A robot arm remembers its position with two lithium cells on a small circuit board in its base. This part closes the opening beside them and carries the board, so that a fitter can change the cells without reaching inside.

Requirements, from the centre of the opening:

- Opening 60 mm wide and 92 high, in a flat machined pad.
- Four M4 threads in the pad, on 65 by 110 mm.
- The board is 56 by 88 mm, centred on the opening. Its four M3 fixing points lie 24 mm to each side, 14 mm above and 24 mm below the centre. Its underside needs a few millimetres of air.
- The board weighs well under 200 g. Nothing else loads the part.
- The outside should be smooth, with no loose hardware behind.
- 220 V motor leads run in the base behind the plate. The base is an earthed aluminium casting, and a metal cover on it must be earthed too.
- Indoor use, IP40. 400 are needed each year.

With so little load, 1.5 mm steel sheet is enough; it only has to stay flat and hold pressed-in hardware. A flat blank of 76 by 122 mm overlaps the opening by 8 mm at the sides and 15 mm at top and bottom, which leaves room for the screws outside it.

The board hangs on four press-in standoffs. They need nothing from the plate but plain 4.2 mm holes, and they end flush with the outside, so no nuts or screw heads show there. The board comes out with the plate, passing the opening with 2 mm to spare on each side.

The four corner holes are 4.5 mm for M4. Corners are rounded to 4 mm. Everything is cut in one laser program, with no bend and no thread, then tumbled and powder coated. The four 4.2 mm holes are plugged for coating, as 0.06 to 0.1 mm of powder on their walls would keep the standoffs out.

The coat also insulates the plate from the earthed base. One of the corner screws therefore needs a serrated lock washer under its head, to bite through the coat, and no liquid thread lock.

CAD program (build123d, mm):

```python
"""Side plate."""

import math
from typing import NamedTuple
from build123d import *

class Holes(NamedTuple):
    """Like holes in a face. A thread or a reamed hole is `depth` long; `head` and `sunk` give a counterbore."""
    face: Plane
    at: list
    d: float
    depth: float
    kind: str = "drilled"
    through: bool = True
    head: float = 0
    sunk: float = 0


def top(z, x=0, y=0):
    return Plane((x, y, z), (1, 0, 0), (0, 0, 1))


def near(y, x=0, z=0):
    return Plane((x, y, z), (1, 0, 0), (0, -1, 0))


def corners(w, h, x=0, y=0):
    return [(x + i * w / 2, y + j * h / 2) for i in (-1, 1) for j in (-1, 1)]


PITCH = {3: 0.5, 4: 0.7, 5: 0.8, 6: 1.0, 8: 1.25, 12: 1.75}
CLEAR = {3: 3.4, 4: 4.5, 5: 5.5, 6: 6.6, 8: 9, 12: 13.5}
DOOR_X, DOOR_Y, DOOR_Z, DOOR = 129.5, -89, 102, (76, 122, 1.5)
BASE_DOOR_HOLES = Holes(near(DOOR_Y, DOOR_X, DOOR_Z), corners(65, 110), 4, 10, "tapped")
STUD_AT, STUD = corners(48, 38, 0, -5), (4.2, 8)


def outline(points):
    """A closed sketch. A third number rounds that corner, or chamfers it if it is negative."""
    with BuildSketch() as sketch:
        with BuildLine():
            Polyline([p[:2] for p in points], close=True)
        make_face()
        for x, y, size in (p for p in points if len(p) > 2):
            corner = sketch.vertices().sort_by_distance((x, y, 0))[0]
            fillet(corner, size) if size > 0 else chamfer(corner, -size)
    face = sketch.face()
    return face if face.normal_at().Z > 0 else -face


def oblong(x0, x1, y0, y1, r=0):
    return outline([(x, y, r) if r else (x, y) for x, y in ((x0, y0), (x1, y0), (x1, y1), (x0, y1))])


def panel(w, h, r=0):
    return oblong(-w / 2, w / 2, -h / 2, h / 2, r)


def prism(face, shape, height, draft=0, mode=Mode.ADD):
    """The shape, drawn on a face and raised from it; a negative height sinks it."""
    placed = face * shape
    return extrude(placed if height > 0 else -placed, abs(height), taper=draft, mode=mode)


def turned(profile, face=Plane.XY, mode=Mode.ADD):
    """A profile of (radius, z), revolved about the normal of a face."""
    return revolve(face.location * (Plane.XZ * outline(profile)), Axis(face.origin, face.z_dir), mode=mode)


def core_hole(holes):
    """Diameter and depth of the drilling."""
    if holes.kind == "tapped":
        return round(holes.d - PITCH[holes.d] + 0.01, 1), holes.depth + (0 if holes.through else 3 * PITCH[holes.d])
    if holes.kind == "reamed":
        return round(holes.d - 0.2, 1), holes.depth + 1
    return holes.d, holes.depth


def drill(*patterns):
    for holes in patterns:
        d, depth = core_hole(holes)
        profile = [(0, 0), (holes.head / 2, 0), (holes.head / 2, -holes.sunk), (holes.d / 2, -holes.sunk)] if holes.head else [(0, 0), (holes.d / 2, 0)]
        profile += [(holes.d / 2, -holes.depth)]
        profile += [(0, -holes.depth)] if holes.through else [(d / 2, -holes.depth), (d / 2, -depth), (0, -depth - d / 2 * math.tan(math.radians(20)))]
        with BuildPart(mode=Mode.PRIVATE) as hole:
            turned(list(dict.fromkeys(profile)))
        with Locations(*spots(holes)):
            add(hole.part, mode=Mode.SUBTRACT)


def spots(holes, lift=0):
    return [holes.face.location * Pos(x, y, lift) for x, y in holes.at]


with BuildPart() as plate:
    prism(Plane.XY, panel(*DOOR[:2], 4), DOOR[2])
    drill(Holes(top(DOOR[2]), BASE_DOOR_HOLES.at, CLEAR[4], DOOR[2]), Holes(top(DOOR[2]), STUD_AT, STUD[0], DOOR[2]))

result = plate.part
```
